A robot arm stands on four levelling screws, and each needs something between it and the concrete floor. Please design that piece; we need 1000 a year.

Take the floor as height zero and the screw's axis as centre. The screw is hollow and ends in a flat steel foot, 24 mm across and 4 mm thick, with a 0.5 mm chamfer. An M12 anchor rod comes out of the concrete on the same axis and passes up through your piece and the screw. The arm's floor plate has its underside 30 mm up and may be lowered by 15 mm when it is levelled.

The rod clamps with 20 kN. The working arm adds up to 6 kN downward and pushes sideways with 2.5 kN. The screw must not wander off its place during levelling. Coolant drips on the floor. Keep the pressure on the concrete under 10 MPa.

The concrete sets the area. At 26 kN a 70 mm square, less its hole and rounded corners, presses with 26,000 / 4700 = 5.5 MPa.

It is 12 mm thick, which stays below the lowered floor plate at 15 mm. Across the middle, where hole and pocket weaken it, half the load pushes up 17.8 mm out and down 5.9 mm out. That bends it with 13,000 × 11.9 / 1170 mm³ = 132 MPa, which S235 bears.

A pocket 24.5 mm across and 4 mm deep keeps the foot in place with 0.25 mm of play all round. Its floor is machined flat and left bare, because paint would creep under the clamp load and loosen the rod. The foot presses there with about 95 MPa. A 13.5 mm hole clears the rod.

The outline and hole are laser-cut from plate, and the pocket is counterbored. The rest is powder-coated against coolant. The corners have an 8 mm radius.

The model, in CadQuery:

```python
"""Floor pad."""

import cadquery as cq

CLEARANCE = {3: 3.4, 4: 4.5, 5: 5.5, 6: 6.6, 8: 9, 10: 11, 12: 13.5, 16: 18}  # ISO 273 medium, but for M16, which would have 17.5

FLOOR_PAD, FLOOR_PAD_T = (70, 70, 8), 12
JACK_FOOT = (24, 4)
ANCHOR_THREAD = 12

width, height, radius = FLOOR_PAD

result = (
    cq.Workplane("XY")
    .box(width, height, FLOOR_PAD_T, centered=(True, True, False))
    .edges("|Z")
    .fillet(radius)
    .faces(">Z")
    .workplane(origin=(0, 0, FLOOR_PAD_T))
    .cboreHole(CLEARANCE[ANCHOR_THREAD], JACK_FOOT[0] + 0.5, JACK_FOOT[1])
)
```
